This link runs from the knee of a wheeled leg to the wheel, holds the fixed axle and leads the motor's cable down. Datum: knee axis at x 0, outer seating plane at z 0, positive outward.

- Knee: a 12 mm steel pin is pressed in at x 0.
- Axle: its 10 mm nose enters at x 191 and its shoulder seats at z 0. A 2.5 mm dowel in the shoulder stands at y 7.5 and engages 6 mm.
- A second link sweeps past at z -8.5. It turns on the axle's nose in a 22 mm bearing, whose face stands at z -7.5. An M5 screw in the nose clamps the bearing's inner ring, a 16 x 0.5 mm shim and this link against the shoulder.
- Landing load: 127 N at the tyre, 36.5 mm outside z 0. Motor reaction: 2.8 N m about the axle.
- Cable: 3.2 mm, bend radius at least 10 mm. It comes from the inner side near x 30 and leaves on the outer side near x 140. Its plug, about 11 x 7 mm, is already fitted. The cable must be covered and clamped.
- Dry, dusty floors. 200 a year.

Thickness is the tight dimension. At 7 mm, the link leaves 1.5 mm to its neighbour, but only the shim's 0.5 mm to the bearing in it. I mill it from 6061-T6 plate: two eyes of 44 and 42 mm joined by hollow flanks, 22 mm wide at the waist. Both eyes' bores are reamed in one set-up, so the axes stay parallel.

The nose centres the axle and the dowel only stops rotation. Its slot is therefore 0.4 mm longer than the pin along the radius and 0.03 mm wider across, and the two fits do not fight. At 2.8 N m the dowel presses with 373 N, or 25 MPa over 6 mm.

The cable lies in a channel 3.5 mm wide, under a recess for a flush cover. Near the wheel, a window of 18 x 8 mm goes right through, so the plug passes and the cable can rise to the outer side. Two M3 threads from the edge clamp it. The window is the weakest section. The landing moment of 127 N x 40 mm gives about 40 MPa there, well under the alloy's yield.

The model, in CadQuery:

```python
"""Front lower link.

z is counted outward from the robot's centre plane: the brief's z 0 is LOWER_OUT, at 112.5.
"""

import cadquery as cq

LOWER_LENGTH = 191
PLAY = 0.03  # across the dowel, between its slot's flanks
DOWEL_FLOAT = 0.4  # a pilot centres each link, and one dowel clocks it in a radial slot that is this much longer than the pin
KNEE_R = 22
LINK_EDGE = 1
CHANNEL, STRIP_WIDTH, STRIP_THICK = 3.5, 8, 2  # the cable's way, and the flush strip that shuts it
BUSH_PLAY, BUSH_CORNER = 0.4, 2.2  # a bush fills each window that the cable's plug has to pass
CABLE_DEPTH = STRIP_THICK + CHANNEL / 2
CABLE_SCREW = (3, 8)
LOWER_IN, LOWER_OUT, EYE_R, LOWER_WAIST = 105.5, 112.5, 21, 11
PIN_R = 12 / 2
NOSE_R = 10 / 2
AXLE_DOWEL, AXLE_DOWEL_AT = 2.5, (0, 7.5)
LOWER_CHANNEL = (28, 128)
LOWER_JAW = (46, 58)
LOWER_BUSH = (122, 140)
LOWER_STRIP, LOWER_CLAMPS = (LOWER_JAW[0], LOWER_BUSH[1]), (sum(LOWER_JAW) / 2, sum(LOWER_BUSH) / 2)


def level(z):
    return cq.Workplane("XY", origin=(0, 0, z))


def channel(ends, depth):
    """The wheel cable's slot along a link; one wall is flush with the windows'."""
    return (
        level(LOWER_IN)
        .center(sum(ends) / 2, (STRIP_WIDTH - CHANNEL) / 2)
        .slot2D(ends[1] - ends[0], CHANNEL)
        .extrude(depth)
    )


def bush_window(ends, depth):
    return (
        level(LOWER_IN)
        .center(sum(ends) / 2, 0)
        .rect(ends[1] - ends[0], STRIP_WIDTH)
        .extrude(depth)
        .edges("|Z")
        .fillet(BUSH_CORNER)
    )


def dowel_slot(at, pin, depth):
    """Its flanks fit the dowel; its length points at the pilot."""
    return level(LOWER_IN).center(*at).slot2D(pin + DOWEL_FLOAT, pin + PLAY, 90).extrude(depth)


def lower_outline():
    """Two eyes, and a hollow arc on each side that touches both."""
    low, high = 0, LOWER_LENGTH
    for _ in range(50):  # where the waist lies
        x = (low + high) / 2
        radius, other = ((run ** 2 + LOWER_WAIST ** 2 - r ** 2) / (2 * (r - LOWER_WAIST)) for run, r in ((x, KNEE_R), (LOWER_LENGTH - x, EYE_R)))
        low, high = (x, high) if radius < other else (low, x)
    knee, eye = ((cx + (x - cx) * r / (r + radius), (LOWER_WAIST + radius) * r / (r + radius)) for cx, r in ((0, KNEE_R), (LOWER_LENGTH, EYE_R)))
    return (
        level(LOWER_IN)
        .moveTo(*knee)
        .threePointArc((x, LOWER_WAIST), eye)
        .threePointArc((LOWER_LENGTH + EYE_R, 0), (eye[0], -eye[1]))
        .threePointArc((x, -LOWER_WAIST), (knee[0], -knee[1]))
        .threePointArc((-KNEE_R, 0), knee)
        .close()
    )


thickness = LOWER_OUT - LOWER_IN

link = lower_outline().extrude(thickness).faces("|Z").edges().fillet(LINK_EDGE)
link = link.cut(level(LOWER_IN).circle(PIN_R).extrude(thickness))
link = link.cut(level(LOWER_IN).center(LOWER_LENGTH, 0).circle(NOSE_R).extrude(thickness))
link = link.cut(dowel_slot((LOWER_LENGTH, AXLE_DOWEL_AT[1]), AXLE_DOWEL, thickness))
link = link.cut(channel(LOWER_CHANNEL, STRIP_THICK + CHANNEL))
for ends, depth in ((LOWER_STRIP, STRIP_THICK), (LOWER_JAW, STRIP_THICK + CHANNEL), (LOWER_BUSH, thickness)):
    link = link.cut(bush_window(ends, depth))

# the set screws' holes, from their tips to the link's edge
clamps = (
    cq.Workplane("XZ", origin=(0, (BUSH_PLAY - STRIP_WIDTH) / 2, 0))
    .pushPoints([(x, LOWER_IN + CABLE_DEPTH) for x in LOWER_CLAMPS])
    .circle(CABLE_SCREW[0] / 2)
    .extrude(KNEE_R)
)
link = link.cut(clamps)

result = link
```
